Four of these, side by side, are moved as one to change a 100 A switch between up, level and down. Sizes in mm from the turning axis and the pole's centre.

- Turns in 8.0 bores, 14.7 to 17.8 each side, inside round cheeks of radius 7 that start at 13.3.
- Drives two steel cams, 2 thick with 6.2 wide shanks, 8.9 each side, on a 2 mm spring pin along the axis. Each cam needs 19° of free play.
- A 2.5 square rod, 11.3 forward, joins all four without play; its ends flare to 3.6.
- Cross keys, 5.0 × 1.28, enter each end by 4.7.
- A sprung detent, nose radius 0.8, presses from behind with 11 to 13 N between radii 8.3 and 9.8. It holds level, and pushes toward either end.
- Frame edges 1.8 thick, each 6.8 from the axis and sloping at 32°, stop it at ±32°, within radius 10.2.
- 150 N at the tip does no harm. Tip within 27 of the axis.
- Near live parts; 200,000 a year.

One moulding has to be grip, bearing, cam driver and end stop. Glass-filled PA6 in V0 grade is stiff enough for that and insulates the hand.

The grip reaches about 17 mm from the axis. At its root, 150 N × 9.9 mm on about 101 mm³ gives 15 MPa. The drum has a radius of 7 mm, with 7.8 mm hubs. Two slots 2.6 mm wide open to the rear for the cams, and their flanks flare to leave the 19° of free play.

Behind the axis stands a lug 3.2 mm thick. Its edge has a notch 1 mm deep for level, then falls 1.5 mm toward each end, so the detent pushes the handle onto its stop. The lug's flanks meet the frame; that contact on a 1.8 mm edge is to be tested at 150 N.

The rod's hole tapers from both sides, and two ribs in the middle crush on the rod to take out play. The axle's hole narrows from 2.3 to 1.95 mm and grips the pin at its middle. Cores from behind thin the lumps.

CAD program (CadQuery, mm):

```python
"""Handle. Drawn level, about its own axis, with the grip toward -y."""

from math import asin, cos, degrees, radians, sin, tan
import cadquery as cq

MODULE = 17.8
SEAM = MODULE / 2
WALL = 1.5
DRAFT = 0.6
FIT, PLAY, SLACK = 0.12, 0.2, 0.3  # clearances at the grip's ends, of pieces that move, and beside the cams and at the mouth of the axle's hole
SLOPE = tan(radians(DRAFT))
THROW = 32
DRUM_R = 7
DRUM_X = 13.1
HUB_R = 3.9
HUB_X = 16.9
GRIP_TIP, GRIP_HEEL, GRIP_T = 16.9, 13.4, 4.9
ROD, ROD_AT, ROD_MOUTH, ROD_FLARE, ROD_STAKE, CRUSH = 2.5, 11.3, 2.9, 3.6, 1.2, 0.12
CROSS, CROSS_T, CROSS_DEPTH = 5.2, 1.4, 4.9
DRUM_CORE_D, DRUM_CORE_AT = 1.5, 5.1
CAM_T = 2
SHANK_W = 6.2
PIN_D = 2
LOST = 19
FORK = LOST / 2 - degrees(asin((SHANK_W / 2 + PLAY) / DRUM_R) - asin(SHANK_W / 2 / DRUM_R))
LUG_W, LUG_T, LUG_R, LUG_HORN = 13.6, 3.2, 9.7, 6.5
LUG_NOTCH, LUG_FALL, LUG_CREST, LUG_LAND = 1, 1.5, 8.5, 13


def polar(radius, angle):
    return radius * cos(radians(angle)), radius * sin(radians(angle))


def cored(centres, diameter, x0, x1, draft=DRAFT):
    """Deep holes, or bosses, along x, with draft, from -x0 inwards to -x1."""
    return (
        cq.Workplane("YZ", origin=(-x0, 0, 0))
        .pushPoints(centres)
        .circle(diameter / 2)
        .extrude(x0 - x1, taper=draft)
    )


def lug():
    """The handle's stop, whose edge is the detent's track"""
    ramp = [polar(LUG_R - LUG_FALL * (angle - LUG_LAND) / (THROW - LUG_LAND), angle) for angle in (LUG_LAND, THROW, THROW + 6)]
    return (
        cq.Workplane("YZ")
        .moveTo(*ramp[0])
        .threePointArc(ramp[1], ramp[2])
        .lineTo(LUG_HORN, LUG_W / 2)
        .lineTo(0, LUG_W / 2 + LUG_HORN * SLOPE)
        .lineTo(0, 0)
        .lineTo(LUG_R - LUG_NOTCH, 0)
        .lineTo(*polar(LUG_R, LUG_CREST))
        .close()
        .extrude(LUG_T, both=True)
        .edges("|X")
        .filter(lambda e: e.Center().y > LUG_R - LUG_NOTCH / 2)
        .fillet(1)
        .mirror("XY", union=True)
    )


def flares(end):
    """The staked ends of the tie rod, or their seats."""
    return (
        cq.Workplane("XY", origin=(0, -ROD_AT, 0))
        .polyline([(end - ROD_STAKE, ROD / 2), (end - ROD_STAKE, -ROD / 2), (end, -ROD_FLARE / 2), (end, ROD_FLARE / 2)])
        .close()
        .extrude(ROD / 2, both=True)
        .mirror("YZ", union=True)
    )


DRUM_CORES = [polar(DRUM_CORE_AT, angle) for angle in range(90, 271, 60)]

grip = (
    cq.Workplane("YZ")
    .polyline([(-DRUM_R + 1, GRIP_T / 2), (-GRIP_TIP - 0.4, GRIP_T / 2 - 0.25), (-GRIP_HEEL, 0.15 - GRIP_T / 2),
               (-DRUM_R + 1, -GRIP_T / 2)])
    .close()
    .extrude(MODULE - FIT, both=True)
    .edges("|X and (not >Y)")
    .fillet(0.3)
)

# room for the cheeks
cheeks = (
    cq.Workplane("XY")
    .polyline([(DRUM_X, 0), (MODULE, 0), (MODULE, DRUM_R + 0.3), (DRUM_X, DRUM_R + PLAY)])
    .close()
    .revolve(360, (0, 0, 0), (1, 0, 0))
    .mirror("YZ", union=True)
)

# drum and hubs
end = [(HUB_X, 0), (HUB_X, HUB_R - (HUB_X - DRUM_X) * SLOPE), (DRUM_X, HUB_R), (DRUM_X, DRUM_R)]
drum = (
    cq.Workplane("XY")
    .polyline(end + [(-x, r) for x, r in reversed(end)])
    .close()
    .revolve(360, (0, 0, 0), (1, 0, 0))
)

handle = grip.cut(cheeks).union(drum).union(lug())

# cored from behind
core_x0, core_x1 = LUG_T / 2, SEAM - CAM_T - WALL
core_x = (core_x0 + core_x1) / 2
for half_height, depth in ((DRUM_R + 1, -2), (4.6, 3), (1, 8.4)):
    core = (
        cq.Workplane("XZ", origin=(0, LUG_R, 0))
        .pushPoints([(-core_x, 0), (core_x, 0)])
        .rect(core_x1 - core_x0, 2 * half_height)
        .extrude(LUG_R + depth, taper=DRAFT)
    )
    handle = handle.cut(core)

# its flanks drive a cam
fork_r = SHANK_W / 2 + PLAY
root_y, root_z = polar(fork_r, 90 + FORK)
reach_y, reach_z = polar(DRUM_R + 1, FORK)
fork = (
    cq.Workplane("YZ")
    .moveTo(root_y, root_z)
    .lineTo(root_y + reach_y, root_z + reach_z)
    .lineTo(root_y + reach_y, -root_z - reach_z)
    .lineTo(root_y, -root_z)
    .threePointArc((-fork_r, 0), (root_y, root_z))
    .close()
    .extrude(DRUM_X, both=True)
)
slots = (
    cq.Workplane("XZ", origin=(0, LUG_R, 0))
    .pushPoints([(-SEAM, 0), (SEAM, 0)])
    .rect(CAM_T + 2 * SLACK, 2 * DRUM_R)
    .extrude(LUG_R + SHANK_W, taper=DRAFT)
    .intersect(fork)
)
handle = handle.cut(slots)

# two ribs crush on the rod in the middle of the grip
ribs = [(-ROD_AT, side * (ROD_MOUTH / 2 + 0.4 - CRUSH)) for side in (1, -1)]
rod_hole = (
    cq.Workplane("YZ", origin=(-MODULE, 0, 0))
    .center(-ROD_AT, 0)
    .rect(ROD_MOUTH, ROD_MOUTH)
    .extrude(MODULE, taper=DRAFT)
    .cut(cored(ribs, 2 * 0.4, MODULE, 0, -DRAFT))
)

for width, height in ((CROSS, CROSS_T), (CROSS_T, CROSS)):
    arm = cq.Workplane("YZ", origin=(-HUB_X, 0, 0)).rect(width, height).extrude(CROSS_DEPTH, taper=DRAFT)
    handle = handle.cut(arm).cut(arm.mirror("YZ"))

pin_hole = cored([(0, 0)], PIN_D + SLACK, HUB_X, 0)  # grips the axle's middle
drum_cores = cored(DRUM_CORES, DRUM_CORE_D, DRUM_X, SEAM - CAM_T / 2)
for hole in (rod_hole, pin_hole, drum_cores):
    handle = handle.cut(hole).cut(hole.mirror("YZ"))

handle = handle.cut(flares(MODULE - FIT))

result = handle
```
